Six of these stand on the power board in a drone's hub and carry the cover above it. Each also clamps the board.

Measured from the board's top face, the underside of the cover is at 30 mm. From below, an M3 screw comes up through the board's 3.2 mm hole and reaches 5 mm past its top face. From above, an M3 screw passes the cover and reaches 6 mm below its underside. The cover comes off for service, so the upper screw is undone often and must not loosen the lower one. The load is small: a cover with a 90 g controller, in constant vibration. Damp air gets in. Quantity: 2,400 a year.

The neighbours set a length of 30 mm and an M3 thread at each end. What is left to choose is the section. I take 6 mm hexagon bar, because a spanner can tighten it hard onto the lower screw; a round post is harder to grip, and could turn when the upper screw is undone.

6061 is strong enough for so small a load and taps cleanly. The bar is sawn a little long, then faced and tapped at both ends, so all six posts have the same height and the cover lies flat. Anodising protects them from the damp.

Each thread is 9 mm deep, which leaves 3 mm beyond the longer screw. The two drilled holes stop short of each other, so the middle of the post stays solid and the screws cannot meet.

The model, in CadQuery:

```python
"""Post."""

import math

import cadquery as cq

PITCH = {3: 0.5, 4: 0.7, 5: 0.8, 6: 1, 10: 1.5}
POST_D = 6
POST_LENGTH = 30


def turned(points):
    """A profile of (diameter, height) revolved about the plane's normal."""
    return (
        cq.Workplane("XZ")
        .polyline([(d / 2, z) for d, z in points])
        .close()
        .revolve(360, (0, 0, 0), (0, 1, 0))
    )


def tapped(d, depth):
    """A blind thread, with the drilled hole three pitches deeper."""
    core, deep = d - PITCH[d], depth + 3 * PITCH[d]
    return turned([(0, 0), (d, 0), (d, depth), (core, depth), (core, deep), (0, deep + 0.3 * core)])


POST_THREAD = 9

thread = tapped(3, POST_THREAD)

post = (
    cq.Workplane("XY")
    .polygon(6, POST_D / math.cos(math.pi / 6))
    .extrude(POST_LENGTH)
    .cut(thread)
    .cut(thread.mirror("XY", (0, 0, POST_LENGTH / 2)))
)

result = post
```
